Inside a robot's base, this upright lever takes the blow when the arm overruns and passes it to one of two springs. Heights are from the floor and x from the turning axis: it pivots in a socket 21 × 13.5 at x −76, with its floor at 5 and its mouth at 12, and rises through a slot 13.2 wide at x −62 in a deck whose underside is at 172. A post strikes it sideways between heights 186 and 197 with 10.5 kN, from either side. The springs, 50 across with a bore of 17, sit one on each side on a common 16 mm pin at x −66, height 136, and mustn't slip off its flanks; the lever mustn't climb out of its socket. It works in a closed, dry space, and 300 are needed a year.

All the features lie in one plane, so a flat profile cut from 12 mm plate does the job. The plate thickness takes the bending, which is highest where the 12 mm wide finger leaves the shoulder: 10,500 N × 20 mm / (12 × 12² / 6) = 730 MPa. That rules out ordinary structural steel. Wear plate of 450 HB yields at roughly 1,200 MPa and is hard as sold, so nothing has to be heat-treated after cutting.

Foot, pin hole and finger lie nearly in one line, so a blow hardly twists the lever. Round the pin it widens to 52, which backs the whole 50 mm face of each spring and makes up for the 16 mm hole. The foot is 14 wide and rocks in its socket.

A 4 mm shoulder stands 0.5 under the deck and keeps the foot from lifting out.

CAD program (build123d, mm):

```python
"""J1 stop lever."""

import math
from build123d import *

FINE_PITCH = {12: 1, 20: 1.5}  # fine threads, by diameter
PITCH = {3: 0.5, 4: 0.7, 5: 0.8, 6: 1, 8: 1.25, 10: 1.5, **FINE_PITCH}
TAP_DRILL = {3: 2.5, 4: 3.3, 5: 4.2, 6: 5, 8: 6.8, 10: 8.5, 12: 11, 20: 18.5}
CLEARANCE = {3: 3.4, 4: 4.5, 5: 5.5, 6: 6.6, 8: 9, 10: 11}
COUNTERBORE = {3: 6, 4: 8, 5: 10, 6: 11}
COUNTERSINK = 2.24  # ISO 10642 head, in diameters
DRILL_POINT = 140
RUN_OUT = 2.5  # pitches of drilled hole under a blind thread
REAM_STOCK, REAM_RUN_OUT = 0.2, 0.8  # a reamed hole is drilled so much smaller, and so much deeper
CUT = Mode.SUBTRACT


def slope(angle):
    return math.tan(math.radians(angle))


def outline(points, on=Plane.XY):
    """A polygon as a sketch; a third number rounds that corner."""
    with BuildSketch(on) as sketch:
        with BuildLine():
            Polyline(*[p[:2] for p in points], close=True)
        make_face()
        for p in points:
            if len(p) > 2:
                fillet(sketch.vertices().sort_by_distance((*p[:2], 0))[0], p[2])
    return sketch.sketch


def spin(points, on=Plane.XY, mode=Mode.ADD):
    """Revolves (radius, height) points about the plane's normal."""
    revolve(outline(points, Plane(on.origin, on.x_dir, -on.y_dir)), Axis(on.origin, on.z_dir), mode=mode)


def drill(*patterns):
    for on, at, kind, size, depth, sink in patterns:
        r = (CLEARANCE[size] if kind in ("clear", "countersunk") else size) / 2
        if kind in ("tap", "ream"):
            core, floor = (TAP_DRILL[size] / 2, depth + RUN_OUT * PITCH[size]) if kind == "tap" else (r - REAM_STOCK / 2, depth + REAM_RUN_OUT)
            wall = [(r, 0), (r, -depth), (core, -depth), (core, -floor), (0, -floor - core / slope(DRILL_POINT / 2))]
        elif kind == "countersunk":
            head = COUNTERSINK * size / 2
            wall = [(head, 0), (r, r - head), (r, -depth), (0, -depth)]
        elif sink:
            wall = [(COUNTERBORE[size] / 2, 0), (COUNTERBORE[size] / 2, -sink), (r, -sink), (r, -depth), (0, -depth)]
        else:
            wall = [(r, 0), (r, -depth), (0, -depth)]
        with BuildPart(mode=Mode.PRIVATE) as tool:
            spin([(0, 0), *wall])
        with Locations(on), Locations(*at):
            add(tool.part, mode=CUT)


def flat(sketch, thickness, *patterns):
    """A piece cut from sheet."""
    with BuildPart() as sheet:
        extrude(sketch, amount=thickness, dir=(0, 0, 1))
        drill(*patterns)
    return sheet.part


PLATE_THICK = 12
J1_SEAT_Z = 184
J1_SEAT_THICK = 12
LEVER_THICK, LEVER_FOOT, LEVER_FINGER = 12, (-76, 5, 14), (-62, 197, 12)  # foot and finger: x, the height of the end, and the width
LEVER_SHOULDER, LEVER_LIFT = 4, 0.5  # a shoulder under the deck keeps the lever down
J1_BUFFER = (17, 50, 63)
J1_BUFFER_AT = (-66, 136)
BUFFER_PIN = (10, 16, 70)
J1_UNDER_Z = J1_SEAT_Z - J1_SEAT_THICK


def stop_lever_sketch():
    """x is the product's, and y the height. Foot, pin and finger lie in one line, so that a blow doesn't twist it."""
    (foot, low, wide), (finger, top, narrow), (x, z), pad = LEVER_FOOT, LEVER_FINGER, J1_BUFFER_AT, J1_BUFFER[1] / 2 + 1
    rear, front = ([(foot + way * wide / 2, low, 1), (foot + way * wide / 2, PLATE_THICK + 8), (x + way * 14, z - pad - 2, 10), (x + way * pad, z - 11, 10), (x + way * pad, z + 11, 10)]
                   for way in (1, -1))
    back, face, shoulder = finger + narrow / 2, finger - narrow / 2, J1_UNDER_Z - LEVER_LIFT
    rear += [(back, J1_UNDER_Z - 8, 6), (back, top, 1)]
    front += [(face - LEVER_SHOULDER, shoulder), (face, shoulder, 1), (face, top, 1)]
    with BuildSketch() as sketch:
        add(outline(rear + front[::-1]))
        with Locations(J1_BUFFER_AT):
            Circle(BUFFER_PIN[1] / 2, mode=CUT)
    return sketch.sketch


result = flat(stop_lever_sketch(), LEVER_THICK)
```
